We need the piece that joins a robot arm's turning column to its reducer, whose 110 mm output has sixteen M5 threads on a 100 mm circle, out of reach once the column is on. The output's rim is turned to 109.96 mm over its first 2.5 mm, and its face stands 3 mm proud of the reducer's fixed housing and seal. Measured up from the output's face, the column's underside lies at 10 mm and the floor of its 80 mm wide recess at 12 mm; that floor has twelve holes for M8 screws on a 55 mm circle, the first 15° from one M5 thread, and a 4 mm dowel on a 71 mm circle, in line with that thread, that stands 3.5 mm proud. A 36 mm passage for cables stays open on the axis, the joint carries 395 N·m of peak torque and 470 N·m of tilt indoors, and 150 are needed a year.

The two bolt circles call for a stepped ring: screwed to the reducer first, then offering threads to the column. It is turned from both ends in 42CrMo4 and drilled. Steel suits the M8 threads, which have only 12 mm of depth.

A 2 mm skirt slips over the 110 mm output with 0.04 mm of play. On top, an 80 mm spigot centres the column. It is 2.5 mm high in a 2 mm recess, so the column seats on the spigot's face and stays 0.5 mm off the shoulder.

The M5 heads sit in 9 mm counterbores over 4 mm of steel, below the shoulder. Tilt adds at most 4 x 470 / (12 x 0.055) = 2.8 kN to an M8 screw, little beside its preload. The dowel's hole is 4.1 mm wide and 4.5 mm deep, so the dowel sets the angle without holding the faces apart.

The part in CadQuery (millimetres):

```python
"""A1 hub."""

import cadquery as cq

RECESS = 2
# the reducer's output
gear_out, gear_out_pcd, gear_out_count, bore = 110, 100, 16, 36
# the hub
od, height, out, out_pcd, out_screw, out_count = 116, 12, 80, 55, 8, 12
dowel = (71, 0)  # circle and angle of its hole
DOWEL, DOWEL_SEAT = (4, 10), 6.5
PLAY = 0.04
CLEAR = 5.5
HEAD = 10
LEAD_IN = 0.5
HUB_GRIP = 4

# A skirt centres it on the reducer's output, and a spigot centres the link on it.
inside, skirt, spigot, shoulder = bore / 2, gear_out / 2, (out - PLAY) / 2, height - RECESS - 0.5
profile = [
    (inside + LEAD_IN, 0),
    (skirt, 0),
    (skirt, -RECESS + LEAD_IN),
    (skirt + LEAD_IN, -RECESS),
    (od / 2 - LEAD_IN, -RECESS),
    (od / 2, -RECESS + LEAD_IN),
    (od / 2, shoulder - LEAD_IN),
    (od / 2 - LEAD_IN, shoulder),
    (spigot, shoulder),
    (spigot, height - LEAD_IN),
    (spigot - LEAD_IN, height),
    (inside + LEAD_IN, height),
    (inside, height - LEAD_IN),
    (inside, LEAD_IN),
]
hub = cq.Workplane("XZ").polyline(profile).close().revolve(360, (0, 0), (0, 1))

result = (
    hub.faces(">Z").workplane(origin=(0, 0, 0))
    .polarArray(gear_out_pcd / 2, 0, 360, gear_out_count)
    .cboreHole(CLEAR, HEAD - 1 if HEAD == 10 and CLEAR == 6.6 else 8.5 + 0.5, height - HUB_GRIP)
    .faces(">Z").workplane(origin=(0, 0, 0))
    .polarArray(out_pcd / 2, 15, 360, out_count)
    .hole(out_screw)
    # The hole in which a dowel's free end slides.
    .faces(">Z").workplane(origin=(0, 0, 0))
    .polarArray(dowel[0] / 2, dowel[1], 360, 1)
    .hole(DOWEL[0] + 0.1, DOWEL[1] + 1 - DOWEL_SEAT)
)
```
